Two AA cells lie side by side, 14.9 mm apart and pointing opposite ways, and this contact joins them in series at one end of a toy's battery bay. It goes up into a slot 27.5 mm wide whose rear wall lies 2.1 mm behind the shoulders that face the cells. Measured from the cells' axes, the door is 7.5 mm below and the roof runs from 7.5 to 9.1 mm above, with a slit of 3.4 x 0.7 mm through it midway between the cells. One plus pole, at least 1 mm proud, reaches in past the shoulders; a reversed cell's flat end must stay clear. The other cell is met by a coil spring of 4.6 mm inside diameter, soldered on, pressing with 4 to 8 N. Up to 1.5 A flows. 180,000 a year.

A flat strip in this slot would sit 1.7 mm behind the shoulders, out of reach of a 1 mm plus pole. Each cell position therefore gets a pip 1.2 mm high. A plus pole reaches it, while a reversed cell's flat end stops about 0.5 mm short.

The pip is a cone from 4.4 mm at its foot to 2 mm at its top, so the same shape centres the spring for soldering. With two equal pips the spring can go on either side.

The plate is 27 x 14.7 mm, stamped from 0.4 mm DC01 steel. It is backed by the slot's wall, so 8 N doesn't bend it. Nickel plating takes solder and resists corrosion.

A tag 3 mm wide passes through the roof and is bent over by 75 degrees on top. It holds the contact in place without a screw.

The model, in CadQuery:

```python
"""Bridge contact, as fitted. y points up from the plate's lower edge, which lies 7.3 mm below the cells' axes; z = 0 is its back, on the slot's rear wall, and the pips point to +z."""

import math
import cadquery as cq

SIDES = (-1, 1)  # left, right
CELL_PITCH = 14.9
CELL_Z = 14.5
STRIP = 0.4
CONTACT_Z = 7.2
CONTACT_H = 14.7
BRIDGE_W = 27
PIP_D = 2
PIP_H = 1.2
TAG_W, TAG_ROOT, TAG_L, TAG_BEND = 3, 16.5, 3.5, 75  # each contact's tag is bent over on the bay's roof


def tan(degrees):
    return math.tan(math.radians(degrees))


def whole(half):
    """Corners of a right half and their mirror images."""
    return [*half, *((-x, y) for x, y in half[::-1])]


def tag_point(radius, angle, along=0):
    """A point (y, z) of the tag's side view: on the bend at this radius and angle, then along the tag."""
    a = math.radians(angle)
    return (
        TAG_ROOT + radius * math.sin(a) + along * math.cos(a),
        2 * STRIP - radius * math.cos(a) + along * math.sin(a),
    )


width = BRIDGE_W
pips = [side * CELL_PITCH / 2 for side in SIDES]
y, lean = CELL_Z - CONTACT_Z, 45

plate = (
    cq.Workplane("XY")
    .polyline(whole([(width / 2, 0), (width / 2, CONTACT_H), (TAG_W / 2, CONTACT_H), (TAG_W / 2, TAG_ROOT)]))
    .close()
    .extrude(STRIP)
)

inner, outer = STRIP, 2 * STRIP
tag = (
    cq.Workplane("YZ")
    .moveTo(TAG_ROOT, 0)
    .threePointArc(tag_point(outer, TAG_BEND / 2), tag_point(outer, TAG_BEND))
    .lineTo(*tag_point(outer, TAG_BEND, TAG_L))
    .lineTo(*tag_point(inner, TAG_BEND, TAG_L))
    .lineTo(*tag_point(inner, TAG_BEND))
    .threePointArc(tag_point(inner, TAG_BEND / 2), (TAG_ROOT, STRIP))
    .close()
    .extrude(TAG_W / 2, both=True)
)
plate = plate.union(tag)

# Pips, pressed out of the strip from behind
pip_root = PIP_D / 2 + PIP_H * tan(lean)
for x in pips:
    plate = plate.union(cq.Workplane(obj=cq.Solid.makeCone(pip_root, PIP_D / 2, PIP_H, cq.Vector(x, y, STRIP))))
    plate = plate.cut(cq.Workplane(obj=cq.Solid.makeCone(pip_root, PIP_D / 2, PIP_H, cq.Vector(x, y, 0))))

result = plate
```
